- Two upright S355 plates, 10 mm thick with inner faces 160 mm apart, form the carrier of a saw's column. Each has the same large window. This part joins them along the window's lower edge.
- Datum: column axis and lower roller axis. The edge runs from (-640, 190) to (-292, 92), then level to (-125, 92). Its corner is rounded to 200 mm.
- An upright wall between the plates has its near face at x = -113.
- Load: 2.9 kN acts 185 mm in front of the carrier's middle plane and twists it with 0.54 kN m.
- Slurry falls into the window and must not stand there. The carrier rolls with the saw's frame, up to 8° either way.
- 10 a year.

To resist twist, the two plates need a closed wall between them along the sill. I use one 8 mm S355 strip, 160 mm wide, laser-cut and bent once by 5.7°. It follows the edge's slope, and falls away below its level part. One bent piece saves the seam that two flat ones would need at the corner.

Down to the bend, its middle runs 14 mm below the window's edge. That leaves a land of about 10 mm on each plate for the fillet weld, which widens to 39 mm at the low end. The inside bend radius is 20 mm, 2.5 times the thickness.

The legs are about 364 and 169 mm long. The last leg stops at x = -127, 14 mm short of the upright wall, to let slurry out through that gap. A bend of 15.7° would keep that leg level along the edge, but slurry would stand on it, and when the frame rolls 8° with that end up, it would pool more than 10 mm deep at the bend. So the last leg falls at 10°, which leaves 2° with the frame rolled. Its end lies 29 mm lower between the plates than a level one would.

The part in FreeCAD (millimetres):

```python
"""Window sill web."""

import math
import FreeCAD as App
import Part
from FreeCAD import Vector

WEB = 8  # webs, flags, hoods, shoes
BEND_R = {WEB: 20}  # inside radius for each thickness
INSET = 14  # from a plate's edge to the middle of its web, a land for the fillet weld
CARRIER_GAP = 160
WINDOW_SILL = [(-640, 190), (-292, 92), (-125, 92)]
SILL_FALL = 10  # degrees, of the last leg: slurry still runs off when the frame rolls 8


def polar(r, angle, centre=(0, 0)):
    return centre[0] + r * math.cos(math.radians(angle)), centre[1] + r * math.sin(math.radians(angle))


def heading(a, b):
    return math.degrees(math.atan2(b[1] - a[1], b[0] - a[0]))


def inset(path, distance):
    """A path moved to its left."""
    ways = [heading(a, b) for a, b in zip(path, path[1:])]
    moved = []
    for point, before, after in zip(path, ways[:1] + ways, ways + ways[-1:]):
        half = ((after - before + 180) % 360 - 180) / 2
        moved.append(polar(distance / math.cos(math.radians(half)), before + half + 90, point))
    return moved


def bent_section(path, t, z):
    """Sheet of thickness t along a middle line with one bend to the left, drawn at height z."""
    before, after = heading(path[0], path[1]), heading(path[1], path[2])
    to_centre = BEND_R[t] + t / 2
    centre = inset(path, to_centre)[1]
    sides = []
    for r in (BEND_R[t] + t, BEND_R[t]):
        side = inset(path, to_centre - r)
        bend = [polar(r, way - 90, centre) for way in (before, (before + after) / 2, after)]
        sides.append([Vector(x, y, z) for x, y in (side[0], *bend, side[-1])])
    outer, inner = sides[0], sides[1][::-1]

    edges = []
    for here, following in ((outer, inner), (inner, outer)):
        edges += [
            Part.LineSegment(here[0], here[1]).toShape(),
            Part.Arc(here[1], here[2], here[3]).toShape(),
            Part.LineSegment(here[3], here[4]).toShape(),
            Part.LineSegment(here[4], following[0]).toShape(),
        ]
    return Part.Face(Part.Wire(edges))


path = inset(WINDOW_SILL, -INSET)
path[-1] = polar(math.dist(*path[1:]), -SILL_FALL, path[1])  # falls away from the window's level edge
t = WEB
width = CARRIER_GAP

result = bent_section(path, t, -width / 2).extrude(Vector(0, 0, width))
Part.show(result)
```
